Rear end of an air polisher's removable grip: it latches, spins, and passes powder and water at 0.5 MPa. Datum: the latch cage's end face, where you stop; z forward.

- Cage: 9.2 mm bore behind z 0. Three 2.5 mm balls at z −3.8 reach in to 4.1 mm radius latched, 5.05 freed, and must be pushed out as you pull away.
- Fixed spigot, entering you from behind: 7.2 mm pin to z −10.6, then a 3.6 mm pilot to z −5.4. Their O-rings, centred at z −12.4 and −7.4, need 7.3 and 3.7 mm bores. Powder leaves the pilot's 1.2 mm bore; water leaves the step between them.
- Grip shell: 14 mm bore, z 0 to 4, then a 13 mm shoulder.
- Lines ahead, both starting at z 1: powder, 2 mm, on the axis; water, 1.5 mm, 3 mm off it.

Autoclaved at 135 °C daily. Drills reach 14 diameters. 3,000 a year.

Stainless 420 suits both the balls and the steam. The socket is turned and drilled, hardens in air as it cools from brazing to the lines, and is then ground.

A 9.15 mm shaft runs 15.1 mm into the cage. Its groove is 8.2 mm across at the floor, so the latched balls sit about 0.45 mm deep, and its 45° flanks push them out when the grip is pulled.

Inside, the 7.3 and 3.7 mm seal bores open with 20° lead-ins, so the O-rings aren't cut at each refitting. The larger bore ends 1 mm past the spigot's step. That gap is a ring gallery, so water passes at any angle.

From there a 1 mm hole, 3 mm off the axis, leads to the water line. It is drilled from the front, 13.9 mm deep, just inside the drill limit. It leaves 0.6 mm of wall under the ball groove.

The flange is knurled at 14.08 mm, for a press fit up to the shell's shoulder.

The model, in FreeCAD:

```python
"""Socket. Here z 0 is its rear end, 15.1 mm behind the cage's end face; places named "_AT" count from 47.7 mm behind that face."""

from math import radians, tan
import FreeCAD as App
import Part
from FreeCAD import Vector

EDGE, LEAD = 0.2, 0.3  # broken edges; lead-ins of threads and seals
SMALL_BORE = 3.7
SWIVEL_BORE = 7.3
BRANCH_BORE = 9.2
ENTRY, ENTRY_L = 0.8, 1.1  # seal bores open by this, over this length: 20 degrees, and wider than their O-rings
GAP = 0.05
SOCKET_D = BRANCH_BORE - GAP
PASSAGE = 1.2
LINE_PASSAGE = 1
AIR_D = 2
WATER_D = 1.5
WATER_OUT = 3
LINE_SEAT = 3
CAGE_D = 13.2
BALL_D = 2.5
BALLS_AT = 43.9
RACE_FLOOR = 1.3
SOCKET_AT = 32.6
SWIVEL_DEPTH = 5.5
SOCKET_IN = 4
SWIVEL_PILOT = 4.8
RACE_D = CAGE_D - 2 * BALL_D
GRIP_AT = 47.7
SOCKET_FLANGE, PRESS = 14, 0.08  # the flange is knurled, and pressed home on a shoulder in the shell
SOCKET_L = GRIP_AT + SOCKET_IN - SOCKET_AT


def turn(outline):
    """Revolves the outline about z."""
    points = [Vector(d / 2, 0, z) for d, z in outline]
    start, end = Vector(0, 0, points[0].z), Vector(0, 0, points[-1].z)
    profile = Part.Face(Part.makePolygon([start, *points, end, start]))
    return profile.revolve(Vector(0, 0, 0), Vector(0, 0, 1), 360)


def drill(body, holes):
    """Holes that end in the drill's point."""
    for d, mouth, depth in holes:
        point_l = d / 2 / tan(radians(59))
        bottom = Vector(*mouth) - Vector(0, 0, depth)
        shank = Part.makeCylinder(d / 2, depth + d, bottom)
        point = Part.makeCone(0, d / 2, point_l, bottom - Vector(0, 0, point_l))
        body = body.cut(shank.fuse(point))
    return body


RACE, RACE_MOUTH = BALLS_AT - SOCKET_AT, RACE_FLOOR + SOCKET_D - RACE_D  # flanks of 45 degrees lift the freed balls
SOCKET_OUT = [(SOCKET_D - 2 * EDGE, 0), (SOCKET_D, 2 * LEAD), (SOCKET_D, RACE - RACE_MOUTH / 2), (RACE_D, RACE - RACE_FLOOR / 2),
              (RACE_D, RACE + RACE_FLOOR / 2), (SOCKET_D, RACE + RACE_MOUTH / 2), (SOCKET_D, SOCKET_L - SOCKET_IN),
              (SOCKET_FLANGE + PRESS, SOCKET_L - SOCKET_IN), (SOCKET_FLANGE + PRESS, SOCKET_L - LEAD), (SOCKET_FLANGE - EDGE, SOCKET_L)]
SOCKET_BORE = [(SWIVEL_BORE + ENTRY, 0), (SWIVEL_BORE, ENTRY_L), (SWIVEL_BORE, SWIVEL_DEPTH), (SMALL_BORE + ENTRY, SWIVEL_DEPTH), (SMALL_BORE, SWIVEL_DEPTH + ENTRY_L),
               (SMALL_BORE, SWIVEL_DEPTH + SWIVEL_PILOT), (PASSAGE, SWIVEL_DEPTH + SWIVEL_PILOT), (PASSAGE, SOCKET_L - LINE_SEAT),
               (AIR_D + GAP, SOCKET_L - LINE_SEAT), (AIR_D + GAP, SOCKET_L)]
SOCKET_HOLES = [(d, (WATER_OUT, 0, SOCKET_L), depth) for d, depth in ((WATER_D + GAP, LINE_SEAT), (LINE_PASSAGE, SOCKET_L - SWIVEL_DEPTH + LEAD))]

socket = turn(SOCKET_OUT).cut(turn(SOCKET_BORE))
socket = drill(socket, SOCKET_HOLES)

result = socket.removeSplitter()
Part.show(result)
```
